This is the frame of a hand-cranked centrifuge rotor. It carries four swinging tube holders at 90 degree spacing. Measure from the spindle axis and from the frame's top face at the centre.

- Hub: passes through the centre as an 11 mm square with 3.5 mm corner radii, its corners pointing along the station lines. It grips both faces out to 17 mm diameter.
- Pivots: two 2.5 mm pins per station, on a tangential axis 58 mm out and 3.5 mm down. Their thrust shoulders face outward, 13.7 mm either side of the station line. Leave 0.2 to 0.3 mm of play at each.
- Swinging tubes: when level they reach in to 22.5 mm from the axis, with caps 22 mm across. They need an open path.

Each station pulls outward with 345 N at 3,000 rpm, shared by its pins. Stay under a third of yield, and keep it light. It is washed and autoclaved. We need 5,000 a year.

Four forks have to carry 345 N each around open gaps, so I make the frame from one 1.52 mm sheet of stainless 420. It is stamped and bent in a progressive die, then hardened.

Each gap is 23.9 mm wide and starts 18.5 mm from the axis, with 7 mm corners, which a central 22 mm cap clears by about 0.3 mm. The cheeks stand 28.5 mm apart. A 0.3 mm embossed face round each 2.7 mm hole leaves 0.25 mm of play at the pin's shoulder.

The pull acts below the sheet and bends the centre. Raising the cheeks 1.5 mm above the top face cuts the lever to mid-sheet to 2.74 mm, so the moment is 945 N mm. Cheeks of the same 10 mm height set flush would need a 4.24 mm lever.

The bends have a 2.3 mm inner radius and a relief at their outer end, where a slit would tear. Gaps between forks end in 2 mm round roots. I estimate a 395 MPa peak against a limit of about 417, to be proved by spinning.

The model, in CadQuery:

```python
"""Cross. Stamped and spring-hardened cross with four forks; the origin is the middle of its top face."""

from math import pi, sqrt
import cadquery as cq

STATIONS = (0, 90, 180, 270)
PIVOT_RADIUS = 58
WIRE_D = 3  # wire of the tube holder's ring, which carries the two pivot pins
RING_BORE = 20.2
WELD_FLAT = 0.5  # depth of the ring's flat that the head of a stub, the pivot pin, is welded to
STUB_D = 2.5
HEAD_HEIGHT = 1.1
SIDE_PLAY = 0.25  # each side
SHEET = 1.52  # carries the pull at top speed at under a third of its yield
BEND_R, BEND_K = 2.3, 0.43
CHEEK_HEIGHT = 10
CHEEK_RISE = 1.5  # not quite level: this shortens the lever by which the pull bends the centre
THROAT, THROAT_R = 18.5, 7
NOTCH_R = 2  # round root of the gap between two forks, on the diagonal
KNEE_R = 12
BEND_END = 29
RELIEF_WIDTH, RELIEF_DEPTH, RELIEF_R = 2, 0.9, 0.85  # notch at the bend's end, where a slit would tear and crack
PIVOT_HOLE_D = STUB_D + 0.2
BOSS_D, BOSS_HEIGHT = 5.8, 0.3
KEY_SQUARE, KEY_R = 11, 3.5  # square hole that keys the hub
RING_R = (RING_BORE + WIRE_D) / 2
STUB_Y = RING_R + WIRE_D / 2 - WELD_FLAT
CHEEK_IN = STUB_Y + HEAD_HEIGHT + SIDE_PLAY + BOSS_HEIGHT
CHEEK_OUT = CHEEK_IN + SHEET
PIVOT_DROP = CHEEK_HEIGHT / 2 - CHEEK_RISE
FLAT_EDGE = CHEEK_IN - BEND_R
BEND_DROP = BEND_R + SHEET
BEND_WIDTH = pi / 2 * (BEND_R + BEND_K * SHEET)
BEND_START = FLAT_EDGE + NOTCH_R * sqrt(2)
KNEE = BEND_START + BEND_WIDTH + CHEEK_HEIGHT - BEND_DROP
CHEEK_END = PIVOT_RADIUS + CHEEK_HEIGHT / 2
CHEEK = [
    (BEND_END, -BEND_DROP, 0),
    (BEND_END, -BEND_DROP - RELIEF_DEPTH, RELIEF_R),
    (BEND_END + RELIEF_WIDTH, -BEND_DROP - RELIEF_DEPTH, RELIEF_R),
    (BEND_END + RELIEF_WIDTH, 0, RELIEF_R),
    (CHEEK_END, CHEEK_RISE, CHEEK_HEIGHT / 2 - 0.1),
    (CHEEK_END, CHEEK_RISE - CHEEK_HEIGHT, CHEEK_HEIGHT / 2 - 0.1),
    (KNEE, -CHEEK_HEIGHT, KNEE_R),
    (BEND_START + BEND_WIDTH, -BEND_DROP, 0),
]


def round_corners(sketch, corners):
    for x, y, radius in corners:
        if radius:
            sketch.vertices(cq.selectors.NearestToPointSelector((x, y, 0))).fillet(radius).reset()
    return sketch


outline = [corner[:2] for corner in CHEEK[::-1]]
side = round_corners(cq.Sketch().polygon(outline + outline[:1]), CHEEK)
cheek = cq.Workplane("XZ", origin=(0, CHEEK_OUT, 0)).placeSketch(side).extrude(SHEET)

bend_axis = (BEND_START, FLAT_EDGE, -BEND_DROP)
bend = (
    cq.Workplane("YZ", origin=bend_axis)
    .circle(BEND_DROP)
    .circle(BEND_R)
    .extrude(BEND_END - BEND_START)
    .intersect(
        cq.Workplane("YZ", origin=bend_axis)
        .rect(BEND_DROP, BEND_DROP, centered=False)
        .extrude(BEND_END - BEND_START)
    )
)
# The cheek's lower edge runs out through the bend at 45 degrees
run_out = (
    cq.Workplane("YZ", origin=bend_axis)
    .rect(2 * BEND_DROP, 2 * BEND_DROP, centered=False)
    .twistExtrude(BEND_WIDTH, -90)
)
cheek = cheek.union(bend).cut(run_out)

# Embossed thrust face for the stub
boss, dimple = (
    cq.Solid.makeCone(
        BOSS_D / 2 + BOSS_HEIGHT,
        BOSS_D / 2,
        BOSS_HEIGHT,
        cq.Vector(PIVOT_RADIUS, face, -PIVOT_DROP),
        cq.Vector(0, -1, 0),
    )
    for face in (CHEEK_IN, CHEEK_OUT)
)
pivot_hole = (
    cq.Workplane("XZ", origin=(PIVOT_RADIUS, CHEEK_OUT, -PIVOT_DROP))
    .circle(PIVOT_HOLE_D / 2)
    .extrude(CHEEK_OUT)
)
cheek = cheek.union(cq.Workplane(obj=boss)).cut(cq.Workplane(obj=dimple)).cut(pivot_hole)

underside = (0, 0, -SHEET)
notches = (
    cq.Workplane("XY", origin=underside)
    .polarArray(FLAT_EDGE * sqrt(2) + NOTCH_R, 45, 360, len(STATIONS))
    .circle(NOTCH_R)
    .extrude(SHEET)
)
throat = (
    cq.Workplane("XY", origin=(THROAT, 0, -SHEET))
    .box(PIVOT_RADIUS, 2 * FLAT_EDGE, SHEET, centered=(False, True, False))
    .edges("|Z")
    .fillet(THROAT_R)
)
key = (
    cq.Workplane("XY", origin=underside)
    .box(KEY_SQUARE, KEY_SQUARE, SHEET, centered=(True, True, False))
    .edges("|Z")
    .fillet(KEY_R)
    .rotate((0, 0, 0), (0, 0, 1), 45)
)
cross = (
    cq.Workplane("XY", origin=underside)
    .box(2 * BEND_END, 2 * FLAT_EDGE, SHEET, centered=(True, True, False))
    .union(
        cq.Workplane("XY", origin=underside)
        .box(2 * FLAT_EDGE, 2 * BEND_END, SHEET, centered=(True, True, False))
    )
    .cut(notches)
    .cut(key)
)
for angle in STATIONS:
    cross = cross.cut(throat.rotate((0, 0, 0), (0, 0, 1), angle))
for angle in STATIONS:
    for half in (cheek, cheek.mirror("XZ")):
        cross = cross.union(half.rotate((0, 0, 0), (0, 0, 1), angle))

result = cross
```
